A spare port on a vacuum chamber's door has to be closed until somebody needs it.

- The port has an ISO-K200 flange to ISO 1609: 240 outside, 12 thick at the rim.
- Four double claws clasp both rims. Their nibs enter a ring groove in the back of each flange, between 225 and 235 in diameter and 2 deep.
- A centring ring lies between the faces. Its lip, 212.7 across, stands 2 proud and must find its place in the cover.
- One atmosphere acts from outside, with 10^-4 Pa within; bake-out at 100 °C.
- The vacuum side must not outgas or trap air.
- It is taken off by hand.
- One a year.

The standard fixes the rim: 240 across, 12 thick, with the claws' groove in the back. What is left to me is the middle.

The ring's lip needs a seat, so the inner face is recessed to 213 in diameter, which centres the lip with 0.3 of play. I make the recess 4.5 deep, so the lip can't touch its floor and hold the faces apart. That leaves a disc 7.5 thick. Simply supported at its edge it sees 1.24 x 0.101 x 106.5² / 7.5² = 25 MPa and dishes by about 0.1, which the seal doesn't notice.

It is 304L, which stands the bake and can be cleaned for high vacuum. For a single piece a disc is cut from plate, and both faces, the recess, the claw groove and the rim are turned. There are no holes or blind corners on the vacuum side, so nothing can trap air.

The part in CadQuery (millimetres):

```python
"""Blank dn200."""

import cadquery as cq

OD, T, BORE = 240, 12, 213  # ISO-K200
RECESS = 4.5
CLAW_GROOVE, CLAW_DEEP = (15, 5), 2  # under the outside diameter

disc = cq.Workplane("XY").circle(OD / 2).extrude(T)
recess = cq.Workplane("XY").circle(BORE / 2).extrude(RECESS)
claw_groove = (
    cq.Workplane("XY", origin=(0, 0, T - CLAW_DEEP))
    .circle((OD - CLAW_GROOVE[1]) / 2)
    .circle((OD - CLAW_GROOVE[0]) / 2)
    .extrude(2 * CLAW_DEEP)
)

result = disc.cut(recess).cut(claw_groove)
```
